Once the installer has plugged in the network cable, a cover goes over the socket on the back of a ceiling speaker and holds the cable. It sits on a flat aluminium plate; measure from the centre of an opening of 92 x 24 mm in it, x along its length.

Socket and plug stand up to 7 mm above the plate. The cable, 6 mm in diameter, leaves toward +x along the centre line and must be held against a tug. Two M3 threads in the plate, at (20, ±21), accept a screw to 3.5 mm depth; the screws are M3 x 6. A reset button at (−37.5, 0) must be reachable with a pin while the cover is on. It is exposed to the ceiling void, so plastic must be V-0. 20,000 a year.

A shallow hood does all of this in one moulding, in V-0 ABS with 2 mm walls. It is 104 x 29 mm outside and so covers the opening on every side. At 10 mm high it leaves 8 mm inside for the 7 mm plug.

The +x end has an arch 5 mm high and 8 mm wide. A 6 mm cable is squeezed by 1 mm against the plate there, and has room to spread sideways. Two lugs, 3 mm thick, reach out to the threads, so an M3 x 6 screw enters 3 mm and stops short of the limit. A 2.5 mm hole above the button admits a pin.

All walls have 1° of draft, and the arch is open at the bottom, so the mould needs no slide. The screws sit about 30 mm behind the arch. The hood can therefore lift a little at that end, and its grip has to be tested with a pull on the cable.

The model, in FreeCAD:

```python
"""Socket cover. A hood over the well; z = 0 lies on the plate. The arch at its +x end clamps the cable on the plate."""

import math

import FreeCAD as App
import Part
from FreeCAD import Vector

DRAFT = 1
M3_HOLE = 3.4
BUTTON_X = -37.5
COVER, COVER_H, COVER_WALL, COVER_R, RESET_HOLE = (104, 29), 10, 2, 5, 2.5
LUG_AT, LUG_W, LUG_T, CABLE_D, CABLE_GRIP = (20, 21), 12, 3, 6, 5
LUGS = [(LUG_AT[0], side * LUG_AT[1]) for side in (-1, 1)]

Z = Vector(0, 0, 1)


def drafted_bar(width, length, height):
    """A bar along y, centred on the origin, with drafted long sides."""
    inset = height * math.tan(math.radians(DRAFT))
    half, y = width / 2, -length / 2
    profile = Part.makePolygon(
        [
            Vector(-half, y, 0),
            Vector(half, y, 0),
            Vector(half - inset, y, height),
            Vector(inset - half, y, height),
            Vector(-half, y, 0),
        ]
    )
    return Part.Face(profile).extrude(Vector(0, length, 0))


def drafted_corner(radius, height, x, y, start, sweep):
    """A sector of a drafted round post at (x, y), from the angle start."""
    inset = height * math.tan(math.radians(DRAFT))
    corner = Part.makeCone(radius, radius - inset, height, Vector(0, 0, 0), Z, sweep)
    corner.Placement = App.Placement(Vector(x, y, 0), App.Rotation(Z, start))
    return corner


def drafted_block(length, width, radius, height):
    """A block with rounded corners and drafted sides, centred on the origin."""
    x, y = length / 2 - radius, width / 2 - radius
    along_y = drafted_bar(length, 2 * y, height)
    along_x = drafted_bar(width, 2 * x, height)
    along_x.rotate(Vector(0, 0, 0), Z, 90)
    corners = [
        drafted_corner(radius, height, cx, cy, start, 90)
        for cx, cy, start in ((x, y, 0), (-x, y, 90), (-x, -y, 180), (x, -y, 270))
    ]
    return along_y.multiFuse([along_x] + corners).removeSplitter()


outline = drafted_block(*COVER, COVER_R, COVER_H)
lug_bar = drafted_bar(LUG_W, 2 * LUG_AT[1], LUG_T)
lug_bar.translate(Vector(LUG_AT[0], 0, 0))
lugs = lug_bar.multiFuse(
    [drafted_corner(LUG_W / 2, LUG_T, x, y, 0 if y > 0 else 180, 180) for x, y in LUGS]
)
cavity = drafted_block(
    *(side - 2 * COVER_WALL for side in COVER), COVER_R - COVER_WALL, COVER_H - COVER_WALL
)
ellipse = Part.Ellipse(
    Vector(0, 0, -CABLE_GRIP), Vector(0, CABLE_D * 2 / 3, 0), Vector(0, 0, 0)
)
cable = Part.Face(Part.Wire(ellipse.toShape())).extrude(Vector(COVER[0], 0, 0))
screw_holes = [Part.makeCylinder(M3_HOLE / 2, COVER_H, Vector(x, y, 0)) for x, y in LUGS]
# a pin reaches the reset button
reset_hole = Part.makeCylinder(RESET_HOLE / 2, COVER_H, Vector(BUTTON_X, 0, 0))

top = max(outline.Faces, key=lambda face: face.CenterOfMass.z)
cover = outline.makeFillet(COVER_WALL, top.Edges).fuse(lugs)
for tool in [cavity, cable, *screw_holes, reset_hole]:
    cover = cover.cut(tool)

result = cover.removeSplitter()
Part.show(result)
```
